- Job: passes the push of a care bed's lift motor into the cross tube that swings a pair of lift arms. Two of these work side by side.
- Cross tube: 60 mm square with 8 mm outside corner radii. Its centre is the datum.
- Motor pin: 12 mm, parallel to the tube, 54 mm along the arms towards their feet and 69 mm below the datum.
- The motor's eye is 26 mm wide and sits between the two parts, which stand 27 mm apart.
- Load: up to 13.5 kN on the pair for a moment, so about 6.7 kN each, acting 85 mm from the tube's centre.
- Indoors, wiped down often.
- 1,200 a year.

The plate has to turn a pin force into torque on a square tube, about 6.7 kN x 85 mm = 570 Nm. I let the tube pass through a window, so that the weld runs round all four sides instead of along one face.

The window is 60.6 mm square, which lets the plate slide along the tube. Its 7 mm corners follow the tube's 8 mm ones. Round it the outline is a 54 mm radius, drawn in to a 15 mm radius at the pin, and the narrowest web, at the window's corners, is still over 13 mm.

It is laser-cut from 6 mm S355, tumbled, then powder-coated after welding. The pin hole is 12.4 mm, for the scatter of two welded plates. Beside it stand two webs of 8.8 mm: 6,700 / (2 x 8.8 x 6) = 63 MPa.

The part in FreeCAD (millimetres):

```python
"""Lift lever."""

import math

import FreeCAD as App
import Part
from FreeCAD import Vector

ARM_TUBE, ARM_CROSS = (30, 50, 3), (60, 60, 4)  # lift arm's tube and cross tube: wide, high, wall
PLATE_T = 6
FORK_HOLE = 12.4
EYE_R = 15
ARM_CROSS_AT = 240
LIFT_TIP = (294, -124)
ARM_CROSS_Z = -(ARM_TUBE[1] + ARM_CROSS[1]) / 2
section = ARM_CROSS
tip = (LIFT_TIP[0] - ARM_CROSS_AT, LIFT_TIP[1] - ARM_CROSS_Z)
corner = 2 * ARM_CROSS[2] - 1

side, play = section[0], 0.6
hub_r = 0.9 * side

# the two straight flanks are tangent to the hub and the eye
heading = math.atan2(tip[1], tip[0])
spread = math.acos((hub_r - EYE_R) / math.hypot(*tip))


def on_hub(angle):
    return Vector(hub_r * math.cos(angle), hub_r * math.sin(angle), -PLATE_T / 2)


def on_eye(angle):
    return Vector(tip[0] + EYE_R * math.cos(angle), tip[1] + EYE_R * math.sin(angle), -PLATE_T / 2)


opening = side + play
window = Part.makeBox(
    opening, opening, 2 * PLATE_T, Vector(-opening / 2, -opening / 2 + play / 2, -PLATE_T)
)
upright = [e for e in window.Edges if abs(e.Vertexes[0].Z - e.Vertexes[-1].Z) > PLATE_T]
window = window.makeFillet(corner, upright)

outline = Part.Wire([
    Part.Arc(on_hub(heading + spread), on_hub(heading + math.pi), on_hub(heading - spread)).toShape(),
    Part.LineSegment(on_hub(heading - spread), on_eye(heading - spread)).toShape(),
    Part.Arc(on_eye(heading - spread), on_eye(heading), on_eye(heading + spread)).toShape(),
    Part.LineSegment(on_eye(heading + spread), on_hub(heading + spread)).toShape(),
])
fork_hole = Part.makeCylinder(FORK_HOLE / 2, 2 * PLATE_T, Vector(tip[0], tip[1], -PLATE_T))

plate = Part.Face(outline).extrude(Vector(0, 0, PLATE_T)).cut(fork_hole).cut(window)

result = plate
Part.show(result)
```
